Please design the link of an over-centre latch that keeps a drone's folding arm open. It joins an anchor on the fixed side to a hand lever on the arm, and it swings over as the arm folds.

Measure from the anchor pin, along the line to the lever's pin 57.2 mm away. Both pins are 4 mm thick and 26 mm long, and stay in place for good. Anchor and lever are each 18 mm wide, and the link must straddle them. When shut, the lever's back stands up to 5.8 mm above the pin line, about 15 mm from the anchor pin. A removable 4 mm safety pin passes through link and lever at 31 mm along and 0.5 mm above the line. The lever's tip reaches 18 mm beyond its pin, and comes round over the link as the arm folds.

Springs keep 900 N of pull on the link whenever the latch is shut. It is out in rain and is handled with gloves. 480 a year.

A link that straddles the lever is a channel: two cheeks and a bridge. I cut it flat by laser from 2 mm 304 stainless, which bends well and stands the rain, and fold it twice to a 2 mm inside radius. The eyes are reamed after bending, through both cheeks at once, so the pins run square.

The inside is 18.6 mm wide, 0.3 mm clear on each side of the lever, right up to its back. For that the bends begin 6 mm above the pin line, 0.2 mm higher than the back. If they began at 5 mm, their radius would leave the back's edges only 0.13 mm; a folded channel can't be relied on to keep that, and a lever that rubs there may not shut fully. The outside is 22.6 mm, so the 26 mm pins pass fully through both cheeks.

The cheeks are 9 mm high round 4.1 mm eyes. Each carries 450 N over 4.9 x 2 mm, which is 46 MPa. The bridge runs from 4 to 37 mm, with its underside 8 mm above the pin line, 2.2 mm over the lever's back. It ends 20 mm short of the lever's pin, so the lever's tip clears it. The safety pin's hole is 4.3 mm, so the pin slides in by hand. It is drilled after bending too, as it lies so near the bend that it would be pulled out of shape if cut flat.

CAD program (CadQuery, mm):

```python
"""Latch link. A channel from the anchor pin along x to the lever's pin."""

import math
import cadquery as cq

ANCHOR = (13, 33)
LINK_PIVOT = (70, 28)
LATCH_R = 4.5
LEVER_W = 18
LINK_T, LINK_BEND, LINK_BRIDGE = 2, 2, (4, 37)
LINK_L, LINK_EYE = math.dist(ANCHOR, LINK_PIVOT), 4.1
SAFETY_AT = (31, 0.5)
SAFETY_HOLE = 4.3
LINK_INSIDE = LEVER_W + 0.6
LINK_RISE = 6  # the side's upper edge, where the bend begins; the lever's back stands up to 5.8

LINK_OUTSIDE = LINK_INSIDE + 2 * LINK_T

bridge = (
    cq.Workplane("XY", origin=(sum(LINK_BRIDGE) / 2, 0, 0))
    .box(
        LINK_BRIDGE[1] - LINK_BRIDGE[0],
        LINK_OUTSIDE,
        LINK_RISE + LINK_BEND + LINK_T,
        centered=(True, True, False),
    )
    .edges("|X and >Z")
    .fillet(LINK_BEND + LINK_T)
)

# the room for the lever, open below and at both ends
inside = (
    cq.Workplane("XY", origin=(LINK_L / 2, 0, LINK_RISE + LINK_BEND - 10))
    .box(2 * LINK_L, LINK_INSIDE, 20)
    .edges("|X and >Z")
    .fillet(LINK_BEND)
)

link = (
    cq.Workplane("XZ")
    .center(LINK_L / 2, 0)
    .slot2D(LINK_L + 2 * LATCH_R, 2 * LATCH_R)
    .extrude(LINK_OUTSIDE / 2, both=True)
    .union(bridge)
    .cut(inside)
)

eyes = (
    cq.Workplane("XZ")
    .pushPoints([(0, 0), (LINK_L, 0)])
    .circle(LINK_EYE / 2)
    .extrude(LEVER_W, both=True)
)
safety = (
    cq.Workplane("XZ")
    .center(*SAFETY_AT)
    .circle(SAFETY_HOLE / 2)
    .extrude(LEVER_W, both=True)
)

result = link.cut(eyes).cut(safety)
```
